Between a printer and a cross cutter, a paper web 241 mm wide and up to 0.5 mm thick runs level through a 3 mm gap. After each cut the web is drawn back into the printer, and its cut edge must find the gap again. Two of this part bound the gap, one above the web and one below: 600 a year.

Distances run from the cutting edge toward the printer, heights from the web's middle. Side plates 294 mm apart and 2 mm thick have slots 1.5 mm wide, 2 mm above and below the web: 6.5 mm long centred at 25 mm, and 5.5 mm long at 50.5 mm. The blade ends at 20 mm. A guard's edge hangs 4 mm above the web at 31.5 to 33 mm, and a wall's top lies 5 mm below it at 25 mm. The printer's case starts at 58 mm, 7 mm below the web, and its paper table at 62 mm, 2 to 3.5 mm below the web; both slide out sideways.

The cut edge has to enter a 3 mm gap every time, so the end toward the printer flares: the last 6 mm bends away from the web by 20°. Two facing pieces then open to 3 + 2 × 2.05 = 7.1 mm.

The slots lie symmetrically about the web, so one piece serves above and, turned over, below. That gives one drawing and 600 alike.

I use 1 mm 304 stainless, laser-cut with one brake bend. Paper rubs on it all its life, and a bare stainless face has no coating to lose. The sheet is 293.6 mm wide, 0.2 mm short of each side plate. Two tabs a side, with chamfered tips, enter the slots as the plates close, so it needs no screws.

It starts at 22 mm, 2 mm clear of the blade, and ends at 60 mm. Turned over, its lip hangs 4.5 mm below the web. It clears the sliding printer's case by 2.5 mm, and ends 1.9 mm short of the paper table.

CAD program (FreeCAD, mm):

```python
"""Entry guide. The upper lip of the mouth; the lower one is the same piece turned over.

The cutting edge lies at x = 144, and x runs toward the printer; the web's middle lies at z = 169, and z runs up.
"""

import math
import FreeCAD as App
import Part
from FreeCAD import Vector

FRAME_T = 2
THIN_T = 1
MID, SPAN = 221, 294  # middle of the paper channel, and its width between the side plates
ENTRY_X, ENTRY_Z = 184, 169  # ENTRY_X lies 40 from the cutting edge; ENTRY_Z is the web's middle
CHANNEL = 3
GUIDE_PLAY = 0.2
FACE, SHEET = CHANNEL / 2, CHANNEL / 2 + THIN_T / 2  # a guide's paper face and its middle, from the paper
LIP_TURN = 20
BEND_INNER = THIN_T  # inside radius of the lip's bend
BEND_OUTER = BEND_INNER + THIN_T


def polar(origin, distance, angle):
    """The point at that distance and angle from origin in the side view."""
    return origin + Vector(distance * math.cos(math.radians(angle)), 0, distance * math.sin(math.radians(angle)))


ENTRY_TABS = [(-15, 6), (10.5, 5)]  # place along the mouth, and length

half, tip = SPAN / 2 - GUIDE_PLAY, SPAN / 2 + FRAME_T
z = ENTRY_Z + FACE

# the bent sheet, drawn at its low y end
start = Vector(ENTRY_X - 18, MID - half, z)
corner = Vector(ENTRY_X + 14.5, MID - half, z)
end = polar(corner, 6, LIP_TURN)
centre = corner + Vector(-BEND_OUTER * math.tan(math.radians(LIP_TURN / 2)), 0, BEND_OUTER)
outer = [polar(centre, BEND_OUTER, a) for a in (-90, -90 + LIP_TURN / 2, -90 + LIP_TURN)]
inner = [polar(centre, BEND_INNER, a) for a in (-90 + LIP_TURN, -90 + LIP_TURN / 2, -90)]
end_top = polar(end, THIN_T, LIP_TURN + 90)
start_top = start + Vector(0, 0, THIN_T)

section = Part.Wire([
    Part.LineSegment(start, outer[0]).toShape(),
    Part.Arc(*outer).toShape(),
    Part.LineSegment(outer[2], end).toShape(),
    Part.LineSegment(end, end_top).toShape(),
    Part.LineSegment(end_top, inner[0]).toShape(),
    Part.Arc(*inner).toShape(),
    Part.LineSegment(inner[2], start_top).toShape(),
    Part.LineSegment(start_top, start).toShape(),
])
sheet = Part.Face(section).extrude(Vector(0, 2 * half, 0))

tabs = []
for x, length in ENTRY_TABS:  # their tips are chamfered, to find the slots
    edge = [(-tip, length / 2 - 1), (1 - tip, length / 2), (tip - 1, length / 2), (tip, length / 2 - 1)]
    edge += [(u, -v) for u, v in edge[::-1]]
    points = [Vector(ENTRY_X + x + v, MID + u, ENTRY_Z + SHEET - THIN_T / 2) for u, v in edge]
    tabs.append(Part.Face(Part.makePolygon(points + points[:1])).extrude(Vector(0, 0, THIN_T)))

result = sheet.multiFuse(tabs).removeSplitter()
Part.show(result)
```
